The cap closes an X-ray head and carries the filter drum and its motor inside, so that all three come out together. Datum: the housing's end face on the head's axis, z outward, y towards the beam.
- Housing: 112 mm round with a flat at y = 46, its corners 6 mm in radius; opening 98.4 mm round with a flat at y = 39, its corners 10.5 mm in radius.
- M3 countersunk screws enter radially at 0°, 90° (the flat) and 180°, at z = −7.
- At z = −14: the collar of the drum's axle, whose 12.04 mm seat is 14 mm long and is pressed in; posts with M3 studs 5 mm long at (±16.5, −37) and (40.5, ±11); and a bonded 1 mm lead sheet.
- The drum's gear meshes with the motor's, so axle and posts must be true to each other.
- The cap fits closely; service staff need a way to draw it out.
- A 100 N knock; wiped with disinfectant. 100 a year.

The gear mesh decides the process. The cap is milled from 6061 plate, with the plug, axle hole and post threads cut in one set-up, so their places don't depend on re-clamping.

The outer plate is 12 mm thick and follows the housing's round and flat; its outer edge is rounded to 3 mm. The plug is 14 mm deep, which puts its face where the axle's collar and the posts sit, and it has 0.1 mm of play all round. The flat allows only one position.

The axle's hole is 15 mm deep for the 14 mm seat. With its drill point it leaves about 6.5 mm of metal outside, so the face stays closed. Three M3 threads in the plug's side take the radial screws, which don't show on the end face. Two M3 threads in that face, at (0, −44) and (0, 36), take screws to draw the cap out. The first alone isn't enough: it pulls so far off the axis that the 14 mm plug tilts and jams once friction passes 14 / (2 × 44) = 0.16, and dry aluminium has 0.3 or more. Drawn evenly, the two pull only 4 mm off the axis, where it would take a friction of 14 / (2 × 4) = 1.75 to jam the plug. In use a countersunk M3x8 screw closes each thread against disinfectant.

The part in build123d (millimetres):

```python
"""End cap. The brief's datum, the housing's end face, lies at z = 140 here."""

import math
from collections import namedtuple
from build123d import *

SHELL_R = 56
FLAT_Y = 46
HOUSING_END = 140
CAP_END = 152
CAP_INNER = 126
ROOM_R = 49.2
ROOM_FLAT = 39
ROOM_CORNER = 10.5
CAP_SCREWS = ((0, 90, 180), 133)
MOTOR_POSTS = [(-16.5, -37), (16.5, -37)]
SENSOR_BOARD_X = 30
SENSOR_HOLES = [(10.5, -11), (10.5, 11)]
PITCH = {2: 0.4, 3: 0.5, 4: 0.7, 5: 0.8, 6: 1, 8: 1.25, 10: 1.5, 12: 1.75, 14: 1.5, 16: 1}
Z = Vector(0, 0, 1)
CUT = Mode.SUBTRACT


def polar(r, angle):
    return r * math.cos(math.radians(angle)), r * math.sin(math.radians(angle))


def radial(angle):
    return Vector(*polar(1, angle), 0)


def spans(points):
    """A closed outline as (start, middle of an arc or None, end). A point's third number is a radius, or a chamfer if negative."""
    ends = []
    for k, point in enumerate(points):
        here = Vector(point[:2])
        size = point[2] if len(point) > 2 else 0
        back, on = ((Vector(points[(k + step) % len(points)][:2]) - here).normalized() for step in (-1, 1))
        half = math.radians(back.get_angle(on)) / 2
        leg = size / math.tan(half) if size > 0 else -size
        middle = here + (back + on).normalized() * (size / math.sin(half) - size) if size > 0 else None
        ends.append((here + back * leg, middle, here + on * leg))
    found = []
    for corner, following in zip(ends, ends[1:] + ends[:1]):
        found += [corner, (corner[2], None, following[0])]
    return [span for span in found if (span[2] - span[0]).length > 1e-6]


def outline(points):
    edges = [Edge.make_line(a, b) if middle is None else Edge.make_three_point_arc(a, middle, b) for a, middle, b in spans(points)]
    face = Face(Wire(edges))
    return face if face.normal_at().Z > 0 else -face


def upright(sketch, z0, z1, mode=Mode.ADD):
    extrude(Plane.XY.offset(z0) * sketch, z1 - z0, dir=Z, mode=mode)


def facing(at, along):
    return Location(Plane(at, z_dir=along))


Drilled = namedtuple("Drilled", "kind at along d depth blind pilot sink seat point", defaults=[0.3])


def tapped(at, along, d, depth, blind=True):
    return Drilled("tapped", Vector(at), Vector(along), d, depth, blind, round(d - PITCH[d] + 0.01, 1), 0, None)


def reamed(at, along, d, depth, blind=False, lead=0.4):
    return Drilled("reamed", Vector(at), Vector(along), d, depth, blind, round(d - 0.2, 1), d + 2 * lead if lead else 0, None)


def drill_depth(hole):
    return hole.depth + {"plain": 0, "reamed": 1, "tapped": 2 * PITCH.get(hole.d, 0)}[hole.kind] * hole.blind


def drill(holes):
    tools = []
    for h in holes:
        mouth = [(h.d / 2, -0.2)]
        if h.sink:
            mouth = [(h.sink / 2 + 0.2, -0.2), (h.d / 2, (h.sink - h.d) / 2)]
        if h.seat:
            mouth = [(h.seat[0] / 2, -0.2), (h.seat[0] / 2, h.seat[1]), (h.d / 2, h.seat[1])]
        end = [(h.d / 2, h.depth + 0.2), (0, h.depth + 0.2)]
        if h.blind:
            step = [(h.pilot / 2, h.depth), (h.pilot / 2, drill_depth(h))] if h.pilot < h.d else []
            end = [(h.d / 2, h.depth), *step, (0, drill_depth(h) + h.point * h.pilot)]
        tools.append(Solid.revolve(Plane.XZ * outline([(0, -0.2), *mouth, *end]), 360, Axis.Z).moved(facing(h.at, h.along)))
    add(tools, mode=CUT)


def shifted(centre, points):
    return [(centre[0] + a, centre[1] + b) for a, b in points]


def around(screws, r):
    """Where radial screws stand, and the way out."""
    angles, z = screws
    return [(radial(a) * r + Z * z, radial(a)) for a in angles]


def d_shape(r, flat, corner):
    with BuildSketch() as shape:
        Circle(r)
        with Locations((0, flat)):
            Rectangle(2 * r, r, align=(Align.CENTER, Align.MIN), mode=CUT)
        fillet([v for v in shape.vertices() if abs(v.Y - flat) < 0.01], corner)
    return shape.sketch


def on_shell(screws):
    """Radial places on the housing, whose top is flat."""
    return [(Vector(0, FLAT_Y, at.Z) if out.Y > 0.99 else at, out) for at, out in around(screws, SHELL_R)]


SENSOR_POSTS = shifted((SENSOR_BOARD_X, 0), SENSOR_HOLES)
AXLE_SEAT = (12, 14)
CAP_EDGE = 3
PULLER_YS = (-44, 36)  # two threads, drawn evenly: one alone would tilt the plug and jam it
CAP_HOLES = [reamed((0, 0, CAP_INNER), Z, AXLE_SEAT[0], AXLE_SEAT[1] + 1, blind=True), *(tapped((*p, CAP_INNER), Z, 3, 8) for p in MOTOR_POSTS + SENSOR_POSTS),
             *(tapped(at - out * 7, -out, 3, 7) for at, out in on_shell(CAP_SCREWS)),
             *(tapped((0, y, CAP_END), -Z, 3, 10)._replace(sink=6.9) for y in PULLER_YS)]

with BuildPart() as cap:
    upright(d_shape(SHELL_R, FLAT_Y, 6), HOUSING_END, CAP_END)
    fillet(cap.faces().sort_by(Axis.Z)[-1].edges(), CAP_EDGE)
    upright(d_shape(ROOM_R - 0.1, ROOM_FLAT - 0.1, ROOM_CORNER), CAP_INNER, HOUSING_END)
    chamfer(cap.faces().sort_by(Axis.Z)[0].edges(), 0.6)
    drill(CAP_HOLES)

result = cap.part
```
